When a lineman swings a fuse holder shut, something must stop it at the right place and carry the fork that centres it. Design that support. Datum: the centre of an M8 bolt hole on a steel insert's face; "out" is away from the face, "up" is toward the fuse holder.

- The insert has two ribs beside the bolt, 15.4 mm apart at the face and 18.3 mm apart at their 2.5 mm height. They reach 9 mm above and below the bolt.
- The holder's bumper, 6 mm wide, must stop 73 mm up, between 52 and 58 mm out.
- The fork is an 8 mm steel rod. Its cross-piece is centred 61 mm up and 51 mm out, and must be joined to this part.
- Closing blow: 370 N downward on the bumper's place, up to 57 mm out.
- Outdoors for decades; 20,000 a year.

A single bent bar reaches from the bolt to the bumper. It is S355, 18 × 8 mm with 3.5 mm edge radii, bent and drilled, then galvanised once the fork is welded on.

The bar rises along the insert, leans over in two bends and ends level, with its top at 73 mm. Its underside there is at 65 mm, so the 8 mm fork rod touches it for welding. The bends have a 12 mm inside radius, 1.5 times the thickness. The foot lies between the insert's ribs, so one bolt is enough.

The blow's lever to the bar's middle is 53 mm, giving 19.6 N·m. The full section sees about 120 MPa. At the 9 mm bolt hole only 68 mm³ remains, and the stress is about 290 MPa against 355 MPa yield. A plain 8 mm round rod would reach 390 MPa even without a hole.

The part in CadQuery (millimetres):

```python
"""Guide stem.

X runs out and Y up from the bolt's axis, with X = 0 in the middle of the insert's thickness: the brief's datum face is at X = 4."""

import cadquery as cq

INSERT_T = 8
BOLT_HOLE = 9
FOOT = 12
ROD_D = 8
STEM_R = 16
STEM_Y = 69
STEM_W, STEM_EDGE = 18, 3.5  # the stem is a round-edged bar, for it takes the closing blow
STEM_X = (INSERT_T + ROD_D) / 2
STEM = [(STEM_X, -FOOT, 0), (STEM_X, 35, 0), (37, STEM_Y, 0), (64, STEM_Y, 0)]


def pierce(body, places, d, plane="XY"):
    """Holes right through the piece in hand."""
    holes = cq.Workplane(plane).pushPoints(places).circle(d / 2).extrude(100, both=True)
    return body.cut(holes)


path = cq.Wire.makePolygon([cq.Vector(*p) for p in STEM]).fillet(STEM_R)
section = cq.Sketch().rect(STEM_W, ROD_D).vertices().fillet(STEM_EDGE)

stem = cq.Workplane("ZX", origin=(STEM_X, -FOOT, 0)).placeSketch(section).sweep(path)
stem = pierce(stem, [(0, 0)], BOLT_HOLE, "YZ")

result = stem
```
